- Job: carry two pneumatic valves and lead air to both from one end.
- Datum: inlet end face, on the air axis. The far end face is at 55 mm.
- Valves: flat faces 15 mm across, 10 mm below the axis, centred at 15.5 and 39.5 mm.
- Hollow bolts, one per valve: G 1/8 thread (9.728 mm), 9.5 mm shoulders needing 0.2 mm of float each way, an 8.2 mm waist at the axis, and an 8.3 mm neck, 1.4 mm long, under the head to make room for the O-ring. The head's underside is 19 mm above the valve face, with a 13.8 mm washer face and a 14 mm hexagon.
- Seals: O-rings 9.5 × 1.5 under each head and 11 × 1.5 on each valve.
- Inlet: G 1/4 stud up to 10 mm long, sealing on an 18 mm flat.
- Far end: G 1/4 plug, 6 mm of thread, collar 17 × 2.5 mm, flush.
- Air: 10 bar, 15 bar proof. At least 19.6 mm² past a bolt.
- Clamp force: 2,600 N per bolt.
- Limits: 25 mm front to back, 40 g.
- Indoors, oil mist. 3,000 a year.

The 40 g limit rules out brass, which would weigh 111 g in this shape. I use 20 mm square 6063-T6 extrusion, sawn, machined and anodised, at about 35 g.

An 11.8 mm gallery, the G 1/4 tap drill size, runs right through and leaves 21.1 mm² past a waist. The cross bores are 9.9 mm, which passes the thread and gives the shoulders their float.

The heads must sit 19 mm above the valves, so each gets a recess 1 mm deep. At 17 mm across, it clears the hexagon's 16.2 mm corners. The O-ring pockets are 1.15 mm deep for 23% squeeze. At 12.3 and 13.7 mm across they are slightly smaller than the rings and grip them.

The inlet is tapped 13 mm deep, so that the tap's lead lies beyond a stud's 10 mm of reach; the bolt stands just behind. At the far end a 17.5 mm seat, 2.5 mm deep, sinks the plug's collar. It leaves 1.25 mm of wall at the flats.

The model, in build123d:

```python
"""Bar. The origin is at mid-length on the air axis: the inlet end face is at X = -27.5, the valves lie towards -Z."""

from build123d import *

G14_D = 13.157
POCKET_DEPTH = 1.15  # squeezes each O-ring by nearly a quarter
PLUG_L = 6
PLUG_COLLAR_D, PLUG_COLLAR_H = 17, 2.5
STATIONS = 2
STATION_PITCH = 24
END_DISTANCE = 15.5
BAR_L = 2 * END_DISTANCE + (STATIONS - 1) * STATION_PITCH
BAR_W = 20
BAR_H = 20
BAR_EDGE_R = 0.4
RECESS_D = 17
RECESS_DEPTH = 1
PORT_MOUTH_D = 13.4
STUD_REACH = 10  # the first bolt stands behind this: pneumatic studs fit, a 12 long one only on a 2 thick seal
PORT_DEPTH = STUD_REACH + 3  # with the tap's lead
PLUG_SEAT_D = PLUG_COLLAR_D + 0.5  # sinks the collar flush
PLUG_SEAT_X = BAR_L / 2 - PLUG_COLLAR_H
PLUG_PORT_DEPTH = PLUG_L + 2  # from the seat
GALLERY_D = 11.8  # the ports' tap drill, right through
CROSS_BORE_D = 9.9  # lets the bolt's thread pass
HEAD_POCKET_D = 12.3  # grips the O-ring and closes it over the bolt's shoulder
VALVE_POCKET_D = 13.7  # grips the O-ring and backs it against the air
STATION_X = [END_DISTANCE - BAR_L / 2 + i * STATION_PITCH for i in range(STATIONS)]

with BuildPart() as bar:
    with BuildSketch(Plane.YZ):
        RectangleRounded(BAR_W, BAR_H, BAR_EDGE_R)
    extrude(amount=BAR_L / 2, both=True)
    # Gallery, with the G 1/4 inlet
    with Locations(Plane.YZ):
        Hole(GALLERY_D / 2)
    with Locations(Plane.ZY.offset(BAR_L / 2)):
        CounterSinkHole(G14_D / 2, PORT_MOUTH_D / 2, PORT_DEPTH, counter_sink_angle=90)
    # Seat and G 1/4 port of the plug
    with Locations(Plane.YZ.offset(BAR_L / 2)):
        Hole(PLUG_SEAT_D / 2, PLUG_COLLAR_H)
    with Locations(Plane.YZ.offset(PLUG_SEAT_X)):
        CounterSinkHole(G14_D / 2, PORT_MOUTH_D / 2, PLUG_PORT_DEPTH, counter_sink_angle=90)
    # Cross bores, with a recess for each head
    with Locations([(x, 0, BAR_H / 2) for x in STATION_X]):
        CounterBoreHole(CROSS_BORE_D / 2, RECESS_D / 2, RECESS_DEPTH)
    # O-ring pockets in the recess floors and in the underside
    with Locations([(x, 0, BAR_H / 2 - RECESS_DEPTH) for x in STATION_X]):
        Hole(HEAD_POCKET_D / 2, POCKET_DEPTH)
    with Locations([(x, 0, -BAR_H / 2) for x in STATION_X]):
        Hole(VALVE_POCKET_D / 2, POCKET_DEPTH)

result = bar.part
```
